- Holds an air cylinder's rack in mesh with a pinion that rocks a doser's rotor.
- Datum: the pinion's axis and the case's rear face; u to the right seen from the front, z up.
- Rear: a fixed bearing sleeve, 26 across, enters 10 deep. Its shoulder, 54 across, has two M4 threads, 8 deep, on a 44 circle at 110 and 290 degrees.
- Pinion: 30 over its teeth, which lie 11 to 21 in front of the rear face. Its hub, 20 across, runs on to 29, with a set screw at 25 that looks to -u.
- Rack: round, 12 mm, upright at u 18, 16 in front. It moves between z -24 and z 28.
- The cylinder, 29 square, stands above on the rack's line, with two M4 screws 10 off it each way, diagonally.
- 75 N along the rack, 27 N pushing it out of mesh. A cover closes the front.
- Indoors; 20 a year.

Mesh depends on one distance, 18 between pinion axis and rack, so both seats belong in one piece. I mill it from an aluminium block, 69 x 60 x 30.

The sleeve's seat, 26 across, sets the pinion's axis. In front of it a room of 31 clears the teeth by 0.5 and is 20 deep, which leaves 1 mm before the hub's end. The rack runs in a 12 mm bore through the full 60 height; the bore's back takes the 27 N, so no roller is needed.

Two M4 screws pull the case onto the sleeve's shoulder. Clamping the sleeve itself would squeeze the bearing seat in it. Their heads sink 7 below the front, under the cover, for which the case has four M3 threads. A 5.5 hole from the left lets a key reach the pinion's set screw. The top has two M4 threads, 8 deep, for the cylinder.

The model, in FreeCAD:

```python
"""Gear case. x is the brief's u; y grows toward the rear, and the rear face lies at y = -62, not at 0."""

import math
import FreeCAD as App
import Part
from FreeCAD import Vector

PITCH = {3: 0.5, 4: 0.7, 5: 0.8, 6: 1.0, 8: 1.25, 12: 1.25, 16: 1.5}
CLEAR = {3: 3.4, 4: 4.5, 5: 5.5, 6: 6.6}
LEAD = 0.5  # lead-in chamfer
HOUSING_HALF = 28
QUILL_D = 26
QUILL_L = 44
CASE_SCREW_PCD = 44
CASE_SCREW_SINK = 7
CASE_U, CASE_Y, CASE_T, CASE_HALF = (-35, 34), -62, 30, 30
MODULE = 1
TEETH = 28
FACE = 10
PINION_HUB = 8
RACK_D = 12
RACK_U = 18
RACK_Y = -78
CASE_COVER_HOLES = ((-29, -23), (-29, 23), (0, -24), (0, 24))
RACK_CYL_HOLES = ((10, 10), (-10, -10))
X, Y, Z = Vector(1, 0, 0), Vector(0, 1, 0), Vector(0, 0, 1)


def polar(r, angle):
    return r * math.cos(math.radians(angle)), r * math.sin(math.radians(angle))


def hole(shape, at, way, d, depth, lead=0.0):
    """A hole into the face that looks along way, with a 45 degree mouth."""
    shape = shape.cut(Part.makeCylinder(d / 2, depth, Vector(*at), -way))
    if lead:
        shape = shape.cut(Part.makeCone(d / 2 + lead, d / 2, lead, Vector(*at), -way))
    return shape


def tapped(shape, at, way, d, depth):
    """A blind thread, and the core hole that runs on below it."""
    shape = hole(shape, at, way, d, depth)
    return hole(shape, at, way, d - PITCH[d], depth + 2 * PITCH[d])


def rounded(xs, ys, zs, r):
    """A box whose edges along y are rounded."""
    box = Part.makeBox(xs[1] - xs[0], ys[1] - ys[0], zs[1] - zs[0], Vector(xs[0], ys[0], zs[0]))
    return box.makeFillet(r, [e for e in box.Edges if e.BoundBox.YLength > 1])


CASE_SCREWS = [polar(CASE_SCREW_PCD / 2, angle) for angle in (110, 290)]
CASE_FRONT, QUILL_END = CASE_Y - CASE_T, -HOUSING_HALF - QUILL_L
HUB_SCREW_Y = RACK_Y - FACE / 2 - PINION_HUB / 2

part = rounded(CASE_U, (CASE_FRONT, CASE_Y), (-CASE_HALF, CASE_HALF), 2)
part = hole(part, (0, CASE_FRONT, 0), -Y, MODULE * (TEETH + 3), QUILL_END - CASE_FRONT, LEAD)
part = hole(part, (0, CASE_Y, 0), Y, QUILL_D, CASE_T, LEAD)
part = hole(part, (RACK_U, RACK_Y, CASE_HALF), Z, RACK_D, 2 * CASE_HALF, LEAD)
part = hole(part, (CASE_U[0], HUB_SCREW_Y, 0), -X, 5.5, -CASE_U[0])  # the key reaches the pinion's screw here
for x, z in CASE_SCREWS:
    part = hole(part, (x, CASE_FRONT, z), -Y, CLEAR[4], CASE_T)
    part = hole(part, (x, CASE_FRONT, z), -Y, 7.5, CASE_SCREW_SINK)
for x, z in CASE_COVER_HOLES:
    part = tapped(part, (x, CASE_FRONT, z), -Y, 3, 7)
for x, y in RACK_CYL_HOLES:
    part = tapped(part, (RACK_U + x, RACK_Y + y, CASE_HALF), Z, 4, 8)

result = part.removeSplitter()
Part.show(result)
```
